The wheel carries a treadle crank through its dead centres and drives a sewing head by belt. Datum: the belt's plane on the shaft's axis.

- Round belt, 5 to 6 mm, to a 70 mm pulley that must turn 3.5 to 5 times per wheel turn.
- Shaft seat 9.98 mm in diameter, with a shoulder 16.5 mm to the left. A fixed bearing screw faces the wheel 12 mm to the right.
- The shaft has a flat 10.5 mm to the left, 4 mm from the axis. It is tilted 6 degrees, so that a screw square to it leans left as it goes outward.
- Torque up to 9 N m if the belt jams.
- A belt thrown off to the left is held lightly against the rim and must be caught again within a turn.
- 60 to 120 turns a minute, anticlockwise seen from the right; 20,000 wheels a year.

At 295 mm across, with the belt riding at about 290 mm, the ratio is 290 / 70 = 4.1. Most of the iron goes into the rim, 22 mm deep and 15 mm wide: about 1.7 kg at 136 mm radius, storing some 2.5 J at two turns a second.

Grey iron, sand cast, gives that weight cheaply. The six spokes are curved so that they can yield as the rim cools. Bore and groove are turned in one chucking, so they run true to each other. The vee is 7 mm wide at the top, 3 mm at the root and 5.5 mm deep, and grips both belt sizes on its flanks.

A hooked notch through the left lip, about 21 mm long at the rim, catches the thrown belt. The hub runs from 16 mm left to 10 mm right, 2 mm clear of the bearing screw. Its M5 hole follows the flat's lean and passes the rim by about 17 mm, which leaves room for the tap. The screw's hold at 9 N m needs a test.

CAD program (CadQuery, mm):

```python
"""Flywheel; Z runs to the right along the shaft, from the belt's plane."""

from math import cos, radians, sin

import cadquery as cq

STOCK = 1.5
WHEEL_D, RIM_H, RIM_W = 295, 22, 15  # fits the lathe's swing of 300
GROOVE_TOP, GROOVE_ROOT, GROOVE_DEPTH = 7, 3, 5.5  # vee for a round belt of 5 to 6
PICKUP, PICKUP_R, PICKUP_FLOOR = [(5, 3), (-8.5, -2), (5, 45)], 4, -1  # hooked notch in the groove's left lip, from the rim; it catches a thrown belt that is held against the rim
HUB_D, HUB_Z = 30, (-16, 10)
SET_SCREW_D = 5
SET_SCREW_Z, SET_SCREW_L, SET_SCREW_LEAN = -10.5, 10, 6  # screw and flat lean away from the rim, so that the tap's chuck passes it
HUB_GRIP, HUB_CENTRE = (26, 9), 11  # the true end that the lathe grips, and the mouth for its centre
SPOKES, SPOKE, SPOKE_LINE = 6, 10, [(10, 0), (52, 13), (100, -14), (134, -1)]
WHEEL_BORE = 10
FLAT_DEPTH = 1


def turned(profile):
    """A solid of revolution about Z through (radius, z)."""
    return cq.Workplane("XZ").polyline(profile).close().revolve(360, (0, 0, 0), (0, 1, 0))


def spoke():
    """A round bar along the spoke's line, with both corners rounded as widely as they can be."""
    a, b, c, d = [cq.Vector(x, y, 0) for x, y in SPOKE_LINE]
    reach = (c - b).Length / 2
    start = b + (a - b).normalized() * reach
    middle = (b + c) * 0.5
    end = c + (d - c).normalized() * reach
    path = (
        cq.Workplane("XY")
        .moveTo(a.x, a.y)
        .lineTo(start.x, start.y)
        .tangentArcPoint((middle.x, middle.y), relative=False)
        .tangentArcPoint((end.x, end.y), relative=False)
        .lineTo(d.x, d.y)
        .wire()
    )
    section = cq.Plane(origin=a.toTuple(), xDir=(0, 0, 1), normal=(b - a).toTuple())
    return cq.Workplane(section).circle(SPOKE / 2).sweep(path.val())


def flywheel_casting():
    r, h = WHEEL_D / 2, RIM_W / 2
    rim = turned([(r - RIM_H, 0), (r - RIM_H + 0.5, 1 - h), (r + STOCK + 0.1, -h), (r + STOCK + 0.4, 0), (r + STOCK + 0.1, h), (r - RIM_H + 0.5, h - 1)])
    rim = rim.edges(cq.selectors.RadiusNthSelector(1)).fillet(3)
    hub = turned([(0, HUB_Z[0]), (HUB_D / 2 - 0.5, HUB_Z[0]), (HUB_D / 2, 0), (HUB_D / 2 - 0.5, HUB_Z[1] + STOCK), (0, HUB_Z[1] + STOCK)])
    casting = hub.edges("<Z").fillet(1)
    bar = spoke()
    for i in range(SPOKES):
        casting = casting.union(bar.rotate((0, 0, 0), (0, 0, 1), i * 360 / SPOKES))
    return casting.union(rim)


GROOVE = [(WHEEL_D / 2, GROOVE_TOP / 2), (WHEEL_D / 2 - GROOVE_DEPTH, GROOVE_ROOT / 2), (WHEEL_D / 2 - GROOVE_DEPTH, -GROOVE_ROOT / 2), (WHEEL_D / 2, -GROOVE_TOP / 2)]
NOTCH = [(WHEEL_D / 2 + x, y) for x, y in PICKUP]

r, (grip, neck) = WHEEL_D / 2, (HUB_GRIP[0] / 2, HUB_Z[0] + HUB_GRIP[1])

notch = (
    cq.Workplane("XY", origin=(0, 0, PICKUP_FLOOR))
    .polyline(NOTCH)
    .close()
    .extrude(-RIM_W)
    .edges("|Z")
    .edges("<X")
    .fillet(PICKUP_R)
)

lean = radians(SET_SCREW_LEAN)
set_screw = (
    cq.Workplane(cq.Plane(origin=(0, WHEEL_BORE / 2 - FLAT_DEPTH, SET_SCREW_Z), xDir=(1, 0, 0), normal=(0, cos(lean), -sin(lean))))
    .workplane(offset=SET_SCREW_L)
    .circle(SET_SCREW_D / 2)
    .extrude(-(SET_SCREW_L + 2))
)

wheel = (
    flywheel_casting()
    .cut(turned([(grip, HUB_Z[0]), (grip, neck), (HUB_D, neck), (HUB_D, HUB_Z[0])]))
    .cut(notch)
    .cut(turned([(r, RIM_W), *GROOVE, (r, -RIM_W), (r + 5, -RIM_W), (r + 5, RIM_W)]))
    .cut(cq.Workplane("XY", origin=(0, 0, HUB_Z[1])).circle(HUB_D).extrude(2 * STOCK))
    .cut(cq.Workplane("XY").circle(WHEEL_BORE / 2).extrude(HUB_D, both=True))
    .cut(turned([(0, HUB_Z[1]), (HUB_CENTRE / 2, HUB_Z[1]), (0, HUB_Z[1] - HUB_CENTRE * cos(radians(30)))]))
    .cut(set_screw)
)

result = wheel
```
